An electrics cabinet on a farm implement needs a floor and front wall, 360 mm wide. With x from its middle, y from the cabinet's rear and z from its underside, the outer face runs from the rear heel at (y 19, z 52) through (60, 0), (830, 0) and (930, 230) to (930, 895), where the roof sheet follows. Bars under the floor at y = 110 and 785 take M6 screws at x = ±90 and ±155; side frames take M6 at x = ±155, z = 350 and 720. The front carries a 124 mm fan at z = 430 (M5, 140 mm square) and a 22 mm socket at x = -50, z = 660. Sensors M18 and M30 look down at x = 100, y = 320 and 420, and two M16 glands sit at y = 220, x = 30 and 80. An earth stud is needed. Rain and dust; 20 a year.

Floor and front wall are one strap, so no seam lies at the bottom front, where spray hits. The cabinet's contents stand on the bars, so 2 mm DC01 is enough; it folds and welds easily.

The flat is laser cut with all its holes and then formed over a radius tool at 18 mm. The upper seam lies high on the front wall and the rear one on the sloping heel, above the floor's level.

The bars' and side frames' screws get 6.6 mm holes, the fan 124 mm with four of 5.5. Socket, sensors and glands have 22.3, 18.5, 30.5 and 16.5 mm. The earth stud is pressed into a 5 mm hole high on the front wall, at z = 700. A 6 mm drain at y = 250 lets out what still gets in. The powder coat is masked where metal must touch for earthing.

The model, in build123d:

```python
"""Floor and front wall of the electrics cabinet, which is the implement's right tower. Values for the left belong to a second cabinet on the other side."""

from build123d import *

X, Y, Z = Vector(1, 0, 0), Vector(0, 1, 0), Vector(0, 0, 1)
SIDES = (1, -1)
CLEAR = {3: 3.4, 4: 4.5, 5: 5.5, 6: 6.6, 8: 9, 10: 11, 12: 13.5}
STUD_HOLE = 5
SHEET = 2
STRAP_R = 18
TOWER_BEAM_Y = 1000
FRONT_BEAM_Y = 1675
TOWER_Y = 890
TOWER_L = 930
TOWER_H = 965
TOWER_HALF = 180
TOWER_OUTLINE = [(60, 0), (830, 0), (TOWER_L, 230), (TOWER_L, TOWER_H), (140, TOWER_H), (0, 765), (0, 75)]
REAR_SCREW_X = 155
TOWER_SEAM_Z = 895
HEEL_SEAM = 30
TOWER_FEET_Y = (TOWER_BEAM_Y - TOWER_Y, FRONT_BEAM_Y - TOWER_Y)
TOWER_FLOOR_SCREWS = [((TOWER_L, 350), -Y), ((TOWER_L, 720), -Y)]
BACK_SCREW_X = -90
FAN_Z, FAN_PITCH, FANS = 430, 280, {1: (164, 124, 55, 70), -1: (270, 246, 85, 120)}  # right and left: frame, hole, depth, screws
FAN_ZS = {1: (FAN_Z,), -1: (FAN_Z, FAN_Z + FAN_PITCH)}  # one fan on the right, two on the left
FAN_SCREWS = {side: [(s * at, t * at) for s in SIDES for t in SIDES] for side, (*_, at) in FANS.items()}
HEIGHT_SENSOR_AT, SENSOR_THREAD, DRAIN_AT, DRAIN = (100, 320), 18, (0, 250), 6
TRAVEL_SENSOR_AT, TRAVEL_THREAD = (100, 420), 30  # looks at the soil through the right tower's floor
FLOOR_STUDS = {1: (Vector(-100, TOWER_L, 700), -Y, Z), -1: (Vector(-40, TOWER_L, 265), -Y, -X)}  # right and left
SOCKET_AT, PANEL_HOLE = (-50, 660), 22.3  # IEC 60947-5-1 panel hole
STOP_GLANDS = [(80, 220), (30, 220)]
SMALL_GLAND = 16
CHILLER_SCREW_X = 40


def aim(point, way=Z, x_dir=None):
    return Location(Plane(Vector(point), x_dir=x_dir, z_dir=way))


def handed(part, side):
    """The piece as drawn for the right side, or its mirror image for the left."""
    return part if side > 0 else part.mirror(Plane.YZ)


def outline(points, plane=Plane.XY):
    return Face(Wire.make_polygon([plane.from_local_coords(tuple(p)) for p in points]))


def sink(points, way, profile):
    """Cuts a round hole of (radius, depth) steps at each point."""
    cutter = Solid.revolve(outline([(0, 0), *profile, (0, profile[-1][1])] if profile[-1][0] else [(0, 0), *profile], Plane.XZ), 360, Axis.Z)
    with Locations(*[aim(p, way) for p in points]):
        add(cutter, mode=Mode.SUBTRACT)


def holes(points, way, d, depth):
    sink(points, way, [(d / 2, 0), (d / 2, depth)])


def bent_strip(points, t, radius):
    """Section of a folded sheet: the points lie on one face, the metal to their left."""
    turns = [(Vector(b) - Vector(a)).cross(Vector(c) - Vector(b)).Z for a, b, c in zip(points, points[1:], points[2:])]
    with BuildLine() as face:
        FilletPolyline(points, radius=[radius + t if turn > 0 else radius for turn in turns])
    return Face(face.wire().offset_2d(t, side=Side.LEFT, closed=True))


def on_strap(screws, x, sides=SIDES):
    return [(Vector(s * x, y, z), way) for s in sides for (y, z), way in screws]


HEEL_WAY = (Vector(0, *TOWER_OUTLINE[0]) - Vector(0, *TOWER_OUTLINE[-1])).normalized()
HEEL = Vector(0, *TOWER_OUTLINE[-1]) + HEEL_WAY * HEEL_SEAM
TOWER_FOOT_SCREWS = [((y, 0), Z) for y in TOWER_FEET_Y]


def strap(points, half):
    extrude(Plane.YZ * bent_strip(points, SHEET, STRAP_R), amount=half, both=True)


def pierce(spots, d, depth=SHEET):
    for point, way in spots:
        holes([point], way, d, depth)


side = 1

with BuildPart() as floor:
    strap([(HEEL.Y, HEEL.Z), *TOWER_OUTLINE[:3], (TOWER_L, TOWER_SEAM_Z)], TOWER_HALF)
    pierce([FLOOR_STUDS[side][:2]], STUD_HOLE)
    pierce(on_strap(TOWER_FLOOR_SCREWS + TOWER_FOOT_SCREWS, REAR_SCREW_X), CLEAR[6])
    holes([(s * x, y) for s in SIDES for x in ((BACK_SCREW_X,) if side > 0 else (BACK_SCREW_X, CHILLER_SCREW_X)) for y in TOWER_FEET_Y], Z, CLEAR[6], SHEET)
    holes([(0, TOWER_L, z) for z in FAN_ZS[side]], -Y, FANS[side][1], SHEET)
    holes([(u, TOWER_L, z + v) for z in FAN_ZS[side] for u, v in FAN_SCREWS[side]], -Y, CLEAR[5], SHEET)
    holes([HEIGHT_SENSOR_AT], Z, SENSOR_THREAD + 0.5, SHEET)
    holes([DRAIN_AT], Z, DRAIN, SHEET)
    if side > 0:
        holes([(SOCKET_AT[0], TOWER_L, SOCKET_AT[1])], -Y, PANEL_HOLE, SHEET)
        holes(STOP_GLANDS, Z, SMALL_GLAND + 0.5, SHEET)
        holes([TRAVEL_SENSOR_AT], Z, TRAVEL_THREAD + 0.5, SHEET)

result = handed(floor.part, side)
```
